An insulating spacer is needed between a sputter head's live cathode and the earthed collar 8 mm above it, to hold off 1.63 kV at up to 140 °C and to pass on the torque when a user unscrews the target, so that none reaches the ceramic feedthrough. The cathode is 56 mm across, the collar's face runs from 26 to 62 mm, a shield of 62.2 mm bore surrounds both, and about 700 N clamps the stack. Measured round the axis from the lid's front, three screw heads 5.5 mm across and 3 high hang from the collar on a 44 mm circle at 0, 120 and 240°, two 3 mm pins rise 3 mm from the cathode on a 36 mm circle at 90 and 270°, and the feedthrough's earthed 14 mm shank reaches 5 mm in, with its 9 mm ceramic running on; 200 a year, in thin argon.

PTFE insulates well, bears far more than 140 °C and gives off little gas. It creeps under pressure, but 700 N on some 1,900 mm² is only 0.4 MPa. I turn it from rod, 58 mm across and 8 mm thick.

Torque passes through pockets instead of the feedthrough. Three of 6.3 mm in the upper face fit over the screw heads, and two of 3.6 mm in the lower face over the cathode's pins. All are 3.5 mm deep, 0.5 more than heads and pins, so the flat faces carry the clamping force. Each pocket leaves 4.5 mm of PTFE beyond it.

The shank needs a 15 mm bore, and this stops 2.5 mm above the cathode, where the PTFE sees at most 1,630/2.5 = 650 V per mm; bored through, it would leave earthed metal facing the live copper. Only a 10 mm hole goes on. It leaves 0.5 mm round the ceramic, too narrow for a discharge in thin argon.

The model, in build123d:

```python
"""Cathode insulator. Its pockets take the cathode's pins and the collar's screw heads, so no torque reaches the feedthrough."""

from math import cos, radians, sin
from build123d import *

COLLAR_CIRCLE = 44
INSULATOR_D, INSULATOR_T, INSULATOR_FLOOR, HEAD_POCKET_D, PIN_POCKET_D, POCKET_H = 58, 8, 2.5, 6.3, 3.6, 3.5
CATHODE_PIN_CIRCLE = 36
PLUG_THREAD = 14
CERAMIC_NOSE_D = 9
EDGE = 0.5
CUT = Mode.SUBTRACT


def drum(d, z0, z1, mode=Mode.ADD):
    with Locations((0, 0, (z0 + z1) / 2)):
        Cylinder(d / 2, abs(z1 - z0), mode=mode)


def bore(d, z0, z1):
    drum(d, z0, z1, CUT)


def rims(builder, d, *heights):
    """The round edges of that diameter at those heights."""
    return builder.edges().filter_by(GeomType.CIRCLE).filter_by(lambda e: abs(2 * e.radius - d) < 0.01 and any(abs(e.arc_center.Z - z) < 0.01 for z in heights))


def circle(d, count, start=0):
    return [(d / 2 * cos(radians(start + 360 * k / count)), d / 2 * sin(radians(start + 360 * k / count))) for k in range(count)]


COLLAR_HOLES = circle(COLLAR_CIRCLE, 3)
CATHODE_PINS = circle(CATHODE_PIN_CIRCLE, 2, 90)

with BuildPart() as insulator:
    drum(INSULATOR_D, 0, INSULATOR_T)
    chamfer(rims(insulator, INSULATOR_D, 0, INSULATOR_T), EDGE)
    bore(CERAMIC_NOSE_D + 1, 0, INSULATOR_T)
    bore(PLUG_THREAD + 1, INSULATOR_FLOOR, INSULATOR_T)
    with Locations(*COLLAR_HOLES):
        bore(HEAD_POCKET_D, INSULATOR_T - POCKET_H, INSULATOR_T)
    with Locations(*CATHODE_PINS):
        bore(PIN_POCKET_D, 0, POCKET_H)

result = insulator.part
```
